We need 800,000 anticlockwise propeller blades a year for a toy drone, four to each. Two blades pivot on every rotor, on opposite sides, each 4.75 mm from the rotor's axis. The pivot is a screw shoulder 3 mm across and 4.4 mm long that stands on the flat top of the motor, under a head 4.6 mm across and 1.3 high. The blade must turn on it freely, so that it folds for storage and gives way when it strikes something. Two blades together lift 0.42 N in hover at about 8,000 rpm, and up to 0.95 N; top speed is 11,300 rpm. The next rotor's axis is 140 mm away, and the drone's arm passes 3.8 mm below the motor's top. Grass, furniture and fingers will be hit.

Nylon (PA6) bends and recovers where a brittle plastic would chip, and it runs well on a steel shoulder without grease. At 800,000 a year it is injection moulded.

From pivot to tip the blade is 52.5 mm, which makes a rotor of 115 mm and leaves 25 mm to the next one. The chord is widest, 14.6 mm, at 20 mm out. Pitch falls from 21 degrees near the root to 11 at the tip, because the tip moves faster. Thickness falls from 1.5 to 0.7 mm to keep mass off the tip. The lowest edge passes about 3.6 mm over the arm.

The root boss is 7 mm across, so two clear each other by 2.5 mm. Its bore is 3.2 mm, and the screw head sinks into it with 0.2 mm of end play. At top speed the blade's 0.67 g, centred 24.3 mm from the rotor's axis, pulls with 23 N; over 3 x 4.2 mm of bore that is 1.8 MPa.

Fingers will be hit, and the tip moves at up to 68 m/s. Square corners on edges 0.5 mm thick would cut them, and so would a tip cut off square. So both edges are fully rounded, to a radius of 0.25 mm, and the same round runs about the tip, which from above is a half circle of 3.3 mm radius. That lessens the cut, not the blow, and the blade is not yet shown to be fit to hit fingers. So before the drone is sold, rounded blades from the mould must be run at top speed into a dummy finger; if they break its skin or bone, the rotors need guards.

The part in build123d (millimetres):

```python
"""Blade A. way 1 (A) lifts when it turns anticlockwise, -1 (B) clockwise.
Origin on the pivot's axis, level with the motor's top; x runs out to the tip, z up."""

import math
from build123d import *

DRAFT = 1.0  # degrees
FINE_DRAFT = 0.6  # only the default in peg; no face of this part has it
PLAY = 0.1  # over the motor's top, round the screw's shoulder and under its head
BOSS_D = 7
BOSS_H = 5.8
BOSS_NECK = (6, 2.4)
SHOULDER_D, SHOULDER_L, BLADE_HEAD = 3, 4.4, (4.6, 1.3)
BLADE_EDGE, CAMBER = 0.5, 0.045  # the edges are fully rounded, for fingers
BLADE = [(2, 2.4, -2.4, 4.0, 14, 1.5), (6, 4.9, -3.7, 3.8, 20, 1.3), (12, 6.4, -6.1, 3.4, 21, 1.1), (20, 7.1, -7.5, 2.8, 19, 1.0),
         (28, 7.1, -7.4, 2.2, 16, 0.9), (36, 6.6, -6.1, 1.6, 14, 0.9), (45, 5.3, -3.8, 1.1, 12, 0.8), (49.2, 4.3, -2.2, 0.9, 11, 0.7)]  # from here the tip is a half circle, out to 52.5


def tan(degrees):
    return math.tan(math.radians(degrees))


def peg(x, y, root, tip, d, lean=FINE_DRAFT, at_tip=False):
    """A round boss, post or cored hole of diameter d at its root, or at its tip."""
    narrow, plane = abs(tip - root) * tan(lean), Plane((x, y, root), z_dir=(0, 0, tip - root))
    r = d / 2 + narrow * at_tip
    return Solid.make_cone(r, r - narrow, abs(tip - root), plane) if lean else Solid.make_cylinder(r, abs(tip - root), plane)


def camber_line(x, lead, trail, z, pitch):
    """Three points of a blade's section, from the trailing edge to the leading edge."""
    rise = (lead - trail) / 2 * tan(pitch)
    return [Vector(x, trail, z - rise), Vector(x, (lead + trail) / 2, z + CAMBER * (lead - trail)), Vector(x, lead, z + rise)]


way = 1

sections = []
for *row, thick in BLADE:
    trail, middle, lead = camber_line(*row)
    inward = (lead - trail).normalized() * (BLADE_EDGE / 2)  # from the trailing edge to the centre of its round
    up = Vector(1, 0, 0).cross(inward)
    top, bottom = ([trail + inward + up * s, middle + Vector(0, 0, s * thick / 2), lead - inward + up * s] for s in (1, -1))
    sections.append(Wire([Edge.make_three_point_arc(*top), Edge.make_three_point_arc(top[2], lead, bottom[2]),
                          Edge.make_three_point_arc(*bottom[::-1]), Edge.make_three_point_arc(bottom[0], trail, top[0])]))

# the tip: the leading half of the last section, turned half round about the section's middle
over, under = Edge.make_three_point_arc(*top), Edge.make_three_point_arc(*bottom)
crest, sole = over @ 0.5, under @ 0.5
half = Wire([Edge.make_three_point_arc(crest, over @ 0.75, top[2]), Edge.make_three_point_arc(top[2], lead, bottom[2]),
             Edge.make_three_point_arc(bottom[2], under @ 0.75, sole), Edge.make_line(sole, crest)])
round_tip = Solid.revolve(Face(half), 180, Axis(crest, sole - crest))
with BuildPart() as blade:
    with Locations((0, 0, BOSS_NECK[1])):
        Cylinder(BOSS_D / 2, BOSS_H - BOSS_NECK[1], align=(Align.CENTER, Align.CENTER, Align.MIN))
    fillet(blade.faces().sort_by(Axis.Z)[-1].edges(), 0.4)
    add([peg(0, 0, BOSS_NECK[1], PLAY, BOSS_NECK[0], DRAFT), Solid.make_loft(sections), round_tip])
    with Locations((0, 0, BOSS_H)):
        CounterBoreHole(SHOULDER_D / 2 + PLAY, BLADE_HEAD[0] / 2 + 0.2, BOSS_H - SHOULDER_L + PLAY)
    if way < 0:
        mirror(about=Plane.XZ, mode=Mode.REPLACE)

result = blade.part
```
